Needed: the top member of the driver's portal on an orchard carrier, five a year. It joins two uprights and carries the controls.

Datum: x rearward from the front axle, y to the right, heights from the ground. The uprights lean forward 12°. Their tops are cut level at 1,780, from x = -687 to -523, with outer faces at y = ±720.

The controls share a level seat at 1,925:
- steering column at (-615, 245), tilted 23° back towards the driver, its 80 mm body dipping into the beam inside a welded 100 mm square pedestal;
- travel lever at (-600, 535), two M6 screws at 36 mm either side in y, with a plug below;
- stop button at (-650, 465), 22.5 mm hole;
- satellite antenna at (-615, -140), 5/8 inch bolt, with its two leads, 6 and 9 mm thick, 33 mm to the left.

Cables arrive through the left upright. Four 12 mm steering hoses come up behind the right one and enter the beam from below. Nuts and plugs must stay reachable. The driver holds on to it.

The controls need a level top, the uprights need matching edges, and someone has to get a spanner inside. A folded channel, open below, does all three. A closed tube would hide the nuts.

It is 3 mm S235, laser cut with every opening and then folded three times. The rear wall continues the uprights' 12° lean from 1,780 to 1,925. The front wall rises to 1,855, then slopes back to the top. This leaves a top about 129 mm deep, of which about 120 mm is flat between the bends, enough for the column's 96 x 88 opening with metal before and behind it.

The lever's two 8.75 mm holes take pressed-in M6 nuts, because 3 mm is thin for a thread. Two 20 mm holes pass the lever's plug and the antenna's leads. The antenna's bolt gets 17.5 mm.

The beam is 1,434 mm long. That leaves 3 mm at each end for a welded cap, flush with the uprights' outer faces. Cut edges are brushed for the driver's hands, and the portal is powder coated.

The part in CadQuery (millimetres):

```python
"""Portal beam."""

from math import cos, radians, tan
import cadquery as cq

Z = cq.Vector(0, 0, 1)
CLEAR = {3: 3.2, 4: 4.5, 5: 5.5, 6: 6.6, 8: 9, 10: 11, 12: 13.5, 16: 17.5}
BEND_R = {2: 2, 3: 3, 4: 5, 5: 10, 6: 14, 8: 20}  # inside radius for each thickness
PANEL_T = 3
LUG_T = 15
EDGE_BREAK = 0.3  # brushed onto the cut edges that a hand meets, on pieces too large to tumble


def about(centre, points):
    return [(centre[0] + u, centre[1] + v) for u, v in points]


DECK_Z = 950
LEAN, PORTAL_HALF = 12, 720
POST_D = 160
FOOT_Z = DECK_Z + LUG_T
FOOT_REAR = -350
BEAM_Z, BROW_Z, TOP_Z, TOP_FRONT = 1780, 1855, 1925, -683
COLUMN_AT = (-615, 245)
PEDESTAL = 100
LEVER_AT = (-600, 535)
LEVER_BOLTS = [(0, -36), (0, 36)]
TOP_STOP_AT, ANTENNA_AT, ANTENNA_WAY = (-650, 465), (-615, -140), (-615, -173)
BUTTON_HOLE = 22.5


def post_rear(z):
    return FOOT_REAR - (z - FOOT_Z) * tan(radians(LEAN))


def post_front(z):
    return post_rear(z) - POST_D / cos(radians(LEAN))


BEAM = [(post_rear(BEAM_Z), BEAM_Z), (post_rear(TOP_Z), TOP_Z), (TOP_FRONT, TOP_Z), (post_front(BROW_Z), BROW_Z), (post_front(BEAM_Z), BEAM_Z)]
CLINCH_HOLE = 8.75


def beside(points, t):
    """The line that runs t to the left of an open line."""
    lefts = [Z.cross(cq.Vector(*b) - cq.Vector(*a)).normalized() for a, b in zip(points, points[1:])]
    mitres = [(a + b) * (1 / (1 + a.dot(b))) for a, b in zip(lefts[:1] + lefts, lefts + lefts[-1:])]
    return [(p[0] + t * m.x, p[1] + t * m.y) for p, m in zip(points, mitres)]


def landed(end, corner, t, slant):
    """The end of a slanted leg, drawn back until its far edge only just meets the face that it stands on."""
    along = (cq.Vector(*corner) - cq.Vector(*end)).normalized() * (t * tan(radians(slant)))
    return end[0] + along.x, end[1] + along.y


def holes(d, points):
    """Holes down through the top of the beam."""
    return cq.Workplane("XY", origin=(0, 0, TOP_Z)).pushPoints(points).circle(d / 2).extrude(-PANEL_T)


# folded sheet
half = PORTAL_HALF - PANEL_T
outer = [landed(*BEAM[:2], PANEL_T, LEAN), *BEAM[1:]]
inner = beside(outer, PANEL_T)
part = cq.Workplane("XZ", origin=(0, half, 0)).polyline(outer + inner[::-1]).close().extrude(2 * half)
for line, r in ((outer, BEND_R[PANEL_T] + PANEL_T), (inner, BEND_R[PANEL_T])):
    for x, z in line[1:-1]:
        part = part.edges(cq.selectors.NearestToPointSelector((x, 0, z))).fillet(r)

# column opening
part = part.cut(
    cq.Workplane("XY", origin=(*COLUMN_AT, TOP_Z))
    .rect(PEDESTAL - 4, PEDESTAL - 12)
    .extrude(-PANEL_T)
    .edges("|Z")
    .fillet(6)
)

for d, points in ((BUTTON_HOLE, [TOP_STOP_AT]), (CLEAR[16], [ANTENNA_AT]), (20, [LEVER_AT, ANTENNA_WAY])):
    part = part.cut(holes(d, points))

# break the cut edges on both faces, but not the corners through the sheet or the bend lines
part = (
    part.edges()
    .filter(lambda e: abs(e.Length() - PANEL_T) > 1e-3 and (e.Length() < PORTAL_HALF or e.Center().z < BEAM_Z + PANEL_T))
    .chamfer(EDGE_BREAK)
)

# holes for clinch nuts stay square
part = part.cut(holes(CLINCH_HOLE, about(LEVER_AT, LEVER_BOLTS)))

result = part
```
